A cap closes the top of a transformer's 11 kV bushing, where the conductor comes out of the porcelain.

- The porcelain ends in a flat face 68 mm across, with a 13 mm hole in its middle.
- A brass M12 stem passes through the hole. Its thread starts 10 mm above the porcelain; below that it is plain, 12 mm across. A nut, 18 mm across flats, draws the cap down on to the porcelain.
- A rubber ring round the stem, 25 mm outside, 12 mm inside and 5 mm thick, must be squeezed to 4 mm, and no further however hard the nut is turned.
- Oil stands up to this joint, at 35 kPa when the tank's relief valve lifts.
- The nut's force must be spread, as porcelain chips under point loads.
- Condensation should drain off the top.
- 900 a year, three to a transformer.

The cap has to seal and to spread a force, and one turned disc does both. Its underside is flat, 60 mm across, with a recess 28 mm wide and 4 mm deep for the rubber ring. The rim lands on the porcelain once the ring is down to 4 mm, so extra torque can't crush it. The recess is 3 mm wider than the ring, because squeezed rubber needs somewhere to go.

Without the cap the nut would bear on a ring from 13 to 18 mm, about 120 mm2. The cap bears from 28 to 60 mm, about 2,200 mm2, and stays 4 mm inside the porcelain's edge.

It is 16 mm high at the middle, which leaves 12 mm of brass between the nut and the recess, and falls in a cone from 36 mm across to an 8 mm rim, so most water runs off. The 12.5 mm bore slips over the stem.

Brass C360 cuts freely from bar, and it matches the brass stem, so damp sets up no corrosion between them.

The part in CadQuery (millimetres):

```python
"""HV cap."""

import cadquery as cq

HV_CAP = 16
CAP_D, CAP_TOP_D, CAP_RIM, CAP_BORE, CAP_RECESS, CAP_SEAL_T = 60, 36, 8, 12.5, 28, 4

result = (
    cq.Workplane("XZ")
    .polyline([(0, 0), (CAP_D / 2, 0), (CAP_D / 2, CAP_RIM), (CAP_TOP_D / 2, HV_CAP), (0, HV_CAP)])
    .close()
    .revolve(360, (0, 0), (0, 1))
    .cut(cq.Workplane("XY").circle(CAP_BORE / 2).extrude(HV_CAP))
    .cut(cq.Workplane("XY").circle(CAP_RECESS / 2).extrude(CAP_SEAL_T))
)
```
